- Lets a firefighter in wet gloves aim a water monitor by hand when its motor has no power. It turns a worm: 60 turns for one full turn of the axis.
- Torque: 2.4 N m at worst, for 60 N m at the axis.
- Datum: the tip of the shaft. The shaft is 10 mm across, with a flat 4 mm from its axis along the last 20 mm.
- Screw heads of a fixed cap, 56 across, end 23.5 behind the tip. Fingers need room between that cap and the rim.
- A printed disc, 63.8 across and 3 thick, marks the knob and must hide the shaft's end.
- It must come off for service.
- Outdoors, in spray and smoke; 120 a year.

Grip decides the diameter. At 72 mm the worst torque asks 2.4 / 0.036 = 67 N at the rim, within reach of one gloved hand only if it doesn't slip.

A plain, round rim misses that. With a friction of about 0.3 for a wet glove, thumb and fingers must squeeze it with 67 / 0.3 = 223 N in all, some 110 N from either side, which is too much to keep up over 15 turns for a quarter turn of the axis. So the rim has eight evenly spaced scallops along its whole length, 11 wide and 2.5 deep, milled with a 16 mm cutter and with their edges broken. That is deeper than the rim's 2 mm rear chamfer, so they run out cleanly, and it leaves a wall of 1.5 round the recess. Fingertips in them push on flanks that rise by 25 degrees on average, and friction adds 17: the squeeze falls to 67 / tan(25° + 17°) = 74 N in all, under 40 N from either side. A hand can keep that up, as it lets go and takes hold anew several times a turn.

The knob is turned from 6061 bar, reamed to 10, scalloped, cross-tapped and anodised. Its hub, 30 across and 11 long, stands the rim off from the fixed cap and leaves space for fingertips. The hub's face stops 1.5 short of the screw heads when the shaft enters 22 mm.

An M5 thread, 6 mm up the hub, takes a set screw that bears on the shaft's flat. It drives the shaft without relying on friction alone, and one key releases the knob.

The outer face has a recess 64 across and 2 deep for the printed disc. The bore runs through to it, which keeps the reaming simple, and the disc covers the hole. The rim is 15 long, with chamfered edges.

The model, in build123d:

```python
"""Override knob. z = 0 is the hub's face, 22 behind the shaft's tip; +z points outward, to the recess."""

from math import acos, sin, tan
from build123d import *

KNOB_D = 72
KNOB_LONG = 26
SCALLOPS, SCALLOP_CUTTER, SCALLOP_DEEP = 8, 16, 2.5  # for wet gloves; their edges are broken, which isn't drawn


def outline(corners, plane=Plane.XY):
    """A closed sketch through corners (x, y) or (x, y, radius)."""
    runs = []
    for k, corner in enumerate(corners):
        p = Vector(*corner[:2])
        a, b = ((Vector(*corners[j % len(corners)][:2]) - p).normalized() for j in (k - 1, k + 1))
        r, opening = (corner[2] if len(corner) > 2 else 0), acos(max(-1, min(1, a.dot(b)))) / 2
        runs.append([p + a * (r / tan(opening)), p + (a + b).normalized() * (r / sin(opening) - r), p + b * (r / tan(opening))] if r else [p])
    with BuildSketch(plane) as sketch:
        with BuildLine():
            for run, following in zip(runs, runs[1:] + runs[:1]):
                if len(run) > 1:
                    ThreePointArc(*run)
                if (run[-1] - following[0]).length > 1e-6:
                    Line(run[-1], following[0])
        make_face()
    return sketch.sketch


def half(profile, plane=Plane.XZ):
    """The half section (radius, z) of a round piece."""
    return outline(profile, plane)


def discs(points, d, plane=Plane.XY):
    with BuildSketch(plane) as sketch:
        with Locations(*points):
            Circle(d / 2)
    return sketch.sketch


def facing(origin, way, x_dir=(0, 0, 1)):
    return Plane(origin, x_dir=x_dir, z_dir=way)


def cut(sketch, depth):
    """Cuts a sketch into the part from the face that it lies on."""
    extrude(sketch, -depth, mode=Mode.SUBTRACT)


def drill(points, d, depth, plane):
    cut(discs(points, d, plane), depth)


r, end = KNOB_D / 2, KNOB_LONG
with BuildPart() as part:
    revolve(half([(5, 0), (14, 0), (15, 1), (15, 11), (r - 2, 11), (r, 13), (r, end - 1), (r - 1, end), (32, end), (32, end - 2), (5, end - 2)]), Axis.Z)
    drill([(0, 0)], 5, 12, facing((-15, 0, 6), (-1, 0, 0)))
    with BuildSketch(Plane.XY.offset(end)):  # scallops, along the whole rim and clear of the hub
        with PolarLocations(r - SCALLOP_DEEP + SCALLOP_CUTTER / 2, SCALLOPS):
            Circle(SCALLOP_CUTTER / 2)
    extrude(amount=-end, mode=Mode.SUBTRACT)

result = part.part
```
